A robot arm is to stand on a 6 mm aluminium deck that is too thin to hold its foot steady by itself. This part goes between the two.

Requirements, from the arm's axis at the deck's upper face:
- Deck: M6 threads through its 6 mm at the corners of a 140 mm square.
- Arm foot: a flat ring 140 mm across and 10 mm thick, held by four M6 x 16 countersunk screws on radius 58 at 0, 90, 180 and 270°, from above.
- Load: 74 Nm of tilt, in any direction.
- Room: deck edges at 114 mm on one side and 125 mm on the next; posts from 132 mm on the side opposite that second edge.
- Greenhouse air, some spray.
- Ten a year.

Stiffness decides the thickness. At 10 mm this plate is (10/6)³ = 4.6 times as stiff as the deck under it, and it spreads the tilt to a 140 mm square. Tilt along its diagonal pulls hardest, with 74 / 0.198 = 374 N at one screw, little for M6.

I cut a 166 mm square from 6061-T6 plate by laser, with 4 mm corner radii. That leaves 13 mm from the deck screws to the edge and stays well inside the deck.

The corner holes are 6.6 mm clearance. They lie 99 mm from the axis, so their heads clear the foot's 70 mm radius. The four holes on radius 58 are tapped M6 right through, and the foot's screws reach 6 mm into them. With 10 mm of plate and 6 mm of deck, M6 x 16 also suits the corners. The plate is tumbled and anodised.

The part in build123d (millimetres):

```python
"""Arm plate."""

import math
from collections import namedtuple
from build123d import *

PITCH = {2: 0.4, 2.5: 0.45, 3: 0.5, 4: 0.7, 5: 0.8, 6: 1, 8: 1.25}
CLEARANCE = {2: 2.4, 2.5: 2.9, 3: 3.4, 4: 4.5, 5: 5.5, 6: 6.6, 8: 9}
SUNK_HEAD = 2.24  # ISO 10642, times the thread
Z = Vector(0, 0, 1)
BEND_R = 4
BEND_RELIEF = 0.5
ARM_AT, ARM_PLATE, ARM_PLATE_T, ARM_PLATE_SCREW = (171, -445), 166, 10, 70
ADAPTER_T = 10
ADAPTER_SCREW_R = 58
Bore = namedtuple("Bore", "at along d depth through thread sink seat", defaults=(True, 0, 0, None))
Blank = namedtuple("Blank", "outline t holes folds r windows ears", defaults=((), {}, BEND_R, (), 0))


def polar(r, angle, z=0):
    return Vector(r * math.cos(math.radians(angle)), r * math.sin(math.radians(angle)), z)


def ring_of(count, phase=0):
    return [phase + k * 360 / count for k in range(count)]


def rectangle(x0, y0, x1, y1, radius=0):
    return [(x0, y0, radius), (x1, y0, radius), (x1, y1, radius), (x0, y1, radius)]


def frame(origin, z_dir=Z, x_dir=None):
    return Location(Plane(origin=origin, z_dir=z_dir, x_dir=x_dir))


def clear(at, along, size, depth, sunk=None, seat=None):
    """A screw's clearance hole; sunk: how far a countersunk head lies under the face."""
    return Bore(Vector(at), Vector(along), CLEARANCE[size], depth, sink=0 if sunk is None else SUNK_HEAD * size + 2 * sunk, seat=seat)


def tapped(at, along, size, length, through=True):
    return Bore(Vector(at), Vector(along), size, length + (0 if through else 2 * PITCH[size]), through, length)


def section(points, plane=Plane.XY):
    """A polygon's sketch; a third number rounds that corner."""
    with BuildSketch(plane) as sketch:
        with BuildLine():
            Polyline(*[p[:2] for p in points], close=True)
        make_face()
        for x, y, radius in (p for p in points if len(p) > 2 and p[2]):
            fillet(sketch.vertices().sort_by_distance((x, y, 0))[0], radius)
    return sketch.sketch


def hole_shape(h):
    core = (h.d - PITCH[h.d] if h.thread and not h.through else h.d) / 2
    wall = [(h.d / 2, 0)]
    if h.sink:
        wall = [(h.sink / 2, 0), (h.d / 2, (h.sink - h.d) / 2)]
    if h.seat:
        wall = [(h.seat[0] / 2, 0), (h.seat[0] / 2, h.seat[1]), (h.d / 2, h.seat[1])]
    if core < h.d / 2:
        wall += [(h.d / 2, h.thread), (core, h.thread)]
    end = h.depth + (0.7 if h.through else 0)
    outline = [(0, -0.2), (wall[0][0], -0.2), *wall[not h.sink:], (core, end), (0, end + (0 if h.through else core * math.tan(math.radians(31))))]
    return Solid.revolve(Face(Wire.make_polygon([(r, 0, z) for r, z in outline])), 360, Axis.Z).moved(frame(h.at, h.along))


def drill(holes):
    add([hole_shape(h) for h in holes], mode=Mode.SUBTRACT)


def fold_section(blank, edge):
    """The section of the legs that are folded up from one edge of a blank, and the way along that edge."""
    a, b = (Vector(*blank.outline[k % len(blank.outline)][:2]) for k in (edge, edge + 1))
    way = (b - a).normalized()
    plane = Plane(origin=a, x_dir=way.cross(Z), z_dir=-way)
    faces, lean = [Vector(0, 0), Vector(0, blank.t)], 0
    with BuildSketch(plane) as sketch:
        with BuildLine():
            Line(*faces)
            for angle, straight in blank.folds[edge]:
                centre = faces[angle > 0] + polar(blank.r, lean + math.copysign(90, angle))
                lean += angle
                for k, p in enumerate(faces):
                    middle, end = (centre + (p - centre).rotate(Axis.Z, turn) for turn in (angle / 2, angle))
                    ThreePointArc(p, middle, end)
                    faces[k] = end + polar(straight, lean)
                    Line(end, faces[k])
            Line(*faces)
        make_face()
    return sketch.sketch, b - a


def fold_up(blank):
    """The flat face with its cut holes, and its folded legs."""
    extrude(section(blank.outline), amount=blank.t, dir=Z)
    for edge in blank.folds:
        legs, way = fold_section(blank, edge)
        extrude(legs, amount=way.length, dir=way.normalized())
        if blank.ears:
            wall = split(legs, Plane.XY.offset(blank.r + blank.t + BEND_RELIEF), mode=Mode.PRIVATE)
            extrude(Pos(way.normalized() * -blank.ears) * wall.face(), amount=way.length + 2 * blank.ears, dir=way.normalized())
    for window in blank.windows:
        extrude(section(window), amount=blank.t, dir=Z, mode=Mode.SUBTRACT)
    if blank.holes:
        drill([Bore(Vector(x, y), Z, d, blank.t) for x, y, d in blank.holes])


def arm_plate_screws():
    return [(ARM_AT[0] + sx * ARM_PLATE_SCREW, ARM_AT[1] + sy * ARM_PLATE_SCREW) for sx in (-1, 1) for sy in (-1, 1)]


def adapter_screws():
    return [clear(polar(ADAPTER_SCREW_R, t), -Z, 6, ADAPTER_T, sunk=0) for t in ring_of(4)]


def arm_plate_blank():
    half = ARM_PLATE / 2
    return Blank(rectangle(-half, -half, half, half, 4), ARM_PLATE_T)


def arm_plate_holes():
    corners = [clear((x - ARM_AT[0], y - ARM_AT[1], ARM_PLATE_T), -Z, 6, ARM_PLATE_T) for x, y in arm_plate_screws()]
    return corners + [tapped(h.at + Z * ARM_PLATE_T, -Z, 6, ARM_PLATE_T) for h in adapter_screws()]


with BuildPart() as part:
    fold_up(arm_plate_blank())
    drill(arm_plate_holes())

result = part.part
```
